This 2,560 mm beam guides one side of a robot track in a dusty workshop; lengths run from its drive end, heights from its underside. Clamps grip both sides 9 to 13 mm up, at five feet from 74 mm on at 604 mm pitch; a 20 mm ball rail sits at 27 mm (42 M5 screws, 60 mm pitch, first at 50 mm), loaded by 3.35 kN per 69 mm block, whose 60 mm saddle spans heights 55 to 68 and leaves upward by a 30 mm neck, while a 40 mm belt returns at 16 to 19 mm and a magnet-held 47 mm band covers the top at 75 mm. End housings need M5 at (±33, 10.5) and (±36, 64) and 4 mm dowels at (±26.5, 4.5); the inner side takes M4 switch screws 9 mm either side of 182 and 2,260 mm and M5 earth at 267 mm, all 61 mm up, plus 22 mm plugs 42 mm up at 150 mm (inner) and 2,200 mm (outer); 150 yearly.

The section is constant and needs grooves, a slot and a closed belt way, so it is extruded in 6063-T6, then drilled and tapped in a jig.

- The outside is 86 × 75 mm. A 32 mm slot passes the neck, and the 62 mm room above the blocks clears the saddle by 1 mm a side.
- The belt returns in a 46 × 15 mm chamber, shut off from chips. Its roof, 7 mm thick, carries the ball rail: 3,350 × 46 / 4 over 69 × 7² / 6 gives 68 MPa, taken as a simple span, which 6063-T6 bears.
- The rail's taps go through that roof, for 7 mm of thread. A raised lip on each side locates the rail.
- Two 5 × 2 mm grooves sink the magnets flush under the band.
- The side walls are 6 mm thick at the plug holes but 12 mm at 61 mm height, which gives switch and earth screws full threads.
- Grooves 4 mm deep take the clamps, so no foot screw enters the beam.

The model, in CadQuery:

```python
"""Switch rail profile."""

import cadquery as cq

BOTH = (-1, 1)
UNIT_W = 86
UNIT_H = 75
SIDE = UNIT_W / 2
DRIVE_L = 66
PROFILE_L = 2560
PROFILE_X = DRIVE_L / 2
GROOVE_Z, GROOVE_H, GROOVE_DEEP = 9, 4, 4
SLOT_W, LIP_Z, RAIL_Z = 32, 69, 27
MAGNET_W, MAGNET_H, MAGNET_Y = 5, 2, 20.5
RETURN_W, RETURN_H, RETURN_Z = 46, 15, 12.5  # chamber for the belt's return run
PORTS = [(s * y, z) for y, z in ((33, 10.5), (36, 64)) for s in BOTH]
END_DOWELS = [(s * 26.5, 4.5) for s in BOTH]
PLUG_X = (150, 2200)
PLUG_Z = 42
PLUG_HOLE = 22
PLUG_WALL = 6
FAR_PLUG_SIDES = (-1, 1)
GUIDE_W = 20
GUIDE_PITCH = 60
GUIDE_HOLES = 42
GUIDE_SEAT_Y = GUIDE_W / 2 + 0.15
SWITCH_X = (215, 2293)
SWITCH_SLOT_X = 9
SWITCH_SLOT_Z = 61
EARTH_X = 300


def symmetric(half):
    return [*half, *[(-p[0], *p[1:]) for p in reversed(half)]]


def outline(corners, r=0):
    """A sketch from corners (u, v) or (u, v, radius); r rounds the corners that name no radius."""
    points = [p[:2] for p in corners]
    sketch = cq.Sketch().polygon([*points, points[0]])
    for p in corners:
        radius = p[2] if len(p) > 2 else r
        if radius:
            corner = cq.selectors.NearestToPointSelector((p[0], p[1], 0))
            sketch = sketch.reset().vertices(corner).fillet(radius)
    return sketch.reset()


def blind_hole(d, depth, pilot, beyond):
    """A blind hole along +z, with the pilot drill's end and point beyond its depth."""
    end = depth + beyond
    return (
        cq.Workplane("XZ")
        .polyline([
            (0, 0), (d / 2, 0), (d / 2, depth),
            (pilot / 2, depth), (pilot / 2, end), (0, end + 0.3 * pilot),
        ])
        .close()
        .revolve(360, (0, 0, 0), (0, 1, 0))
        .val()
    )


SHOULDER = [(SIDE, 66), (SIDE - 1.5, 66), (SIDE - 1.5, 68), (SIDE, 68), (SIDE - 2, 73, 2), (25, UNIT_H, 0)]
PROFILE_SECTION = symmetric([
    (SIDE, 0, 1.5), (SIDE, GROOVE_Z), (SIDE - GROOVE_DEEP, GROOVE_Z), (SIDE - GROOVE_DEEP, GROOVE_Z + GROOVE_H), (SIDE, GROOVE_Z + GROOVE_H), *SHOULDER,
    (MAGNET_Y + MAGNET_W / 2, UNIT_H), (MAGNET_Y + MAGNET_W / 2, UNIT_H - MAGNET_H), (MAGNET_Y - MAGNET_W / 2, UNIT_H - MAGNET_H), (MAGNET_Y - MAGNET_W / 2, UNIT_H),
    (SLOT_W / 2, UNIT_H), (SLOT_W / 2, LIP_Z), (31, LIP_Z, 1), (31, 59, 2), (37, 55, 2), (37, 19, 2), (28, 19, 2), (28, RAIL_Z, 2),
    (15, RAIL_Z), (13, RAIL_Z + 2), (GUIDE_SEAT_Y, RAIL_Z + 2), (GUIDE_SEAT_Y, RAIL_Z)])  # seat of the ball rail

chamber = (
    cq.Workplane("YZ")
    .center(0, RETURN_Z)
    .rect(RETURN_W, RETURN_H)
    .extrude(PROFILE_L)
    .edges("|X")
    .fillet(2)
)
part = (
    cq.Workplane("YZ")
    .placeSketch(outline(PROFILE_SECTION, 0.5))
    .extrude(PROFILE_L)
    .cut(chamber)
)

# M5 holes for the ball rail, down into the chamber
part = part.cut(
    cq.Workplane("XY", origin=(PROFILE_L / 2, 0, RAIL_Z))
    .rarray(GUIDE_PITCH, 1, GUIDE_HOLES, 1)
    .circle(5 / 2)
    .extrude(-(RAIL_Z - RETURN_Z - RETURN_H / 2))
)

# M5 ports and reamed dowel holes in both ends
port = blind_hole(5, 14, 4.2, 1.6)
dowel = blind_hole(4, 6, 3.8, 0.5)
for end in (
    cq.Plane((0, 0, 0), (0, 1, 0), (1, 0, 0)),
    cq.Plane((PROFILE_L, 0, 0), (0, -1, 0), (-1, 0, 0)),
):
    part = part.cut(
        cq.Workplane(end).pushPoints(PORTS).eachpoint(lambda loc: port.moved(loc), True)
    )
    part = part.cut(
        cq.Workplane(end).pushPoints(END_DOWELS).eachpoint(lambda loc: dowel.moved(loc), True)
    )

# plug holes through the side walls
for x, s in zip(PLUG_X, FAR_PLUG_SIDES):
    part = part.cut(
        cq.Workplane("XZ", origin=(x, s * SIDE, PLUG_Z))
        .circle(PLUG_HOLE / 2)
        .extrude(s * PLUG_WALL)
    )

# M4 switch holes and M5 earth hole
switch_side = cq.Workplane("XZ", origin=(-PROFILE_X, -SIDE, SWITCH_SLOT_Z))
part = part.cut(
    switch_side
    .pushPoints([(x + s * SWITCH_SLOT_X, 0) for x in SWITCH_X for s in BOTH])
    .circle(4 / 2)
    .extrude(-12)
)
part = part.cut(
    cq.Workplane("XZ", origin=(EARTH_X - PROFILE_X, -SIDE, SWITCH_SLOT_Z))
    .circle(5 / 2)
    .extrude(-12)
)

result = part
```
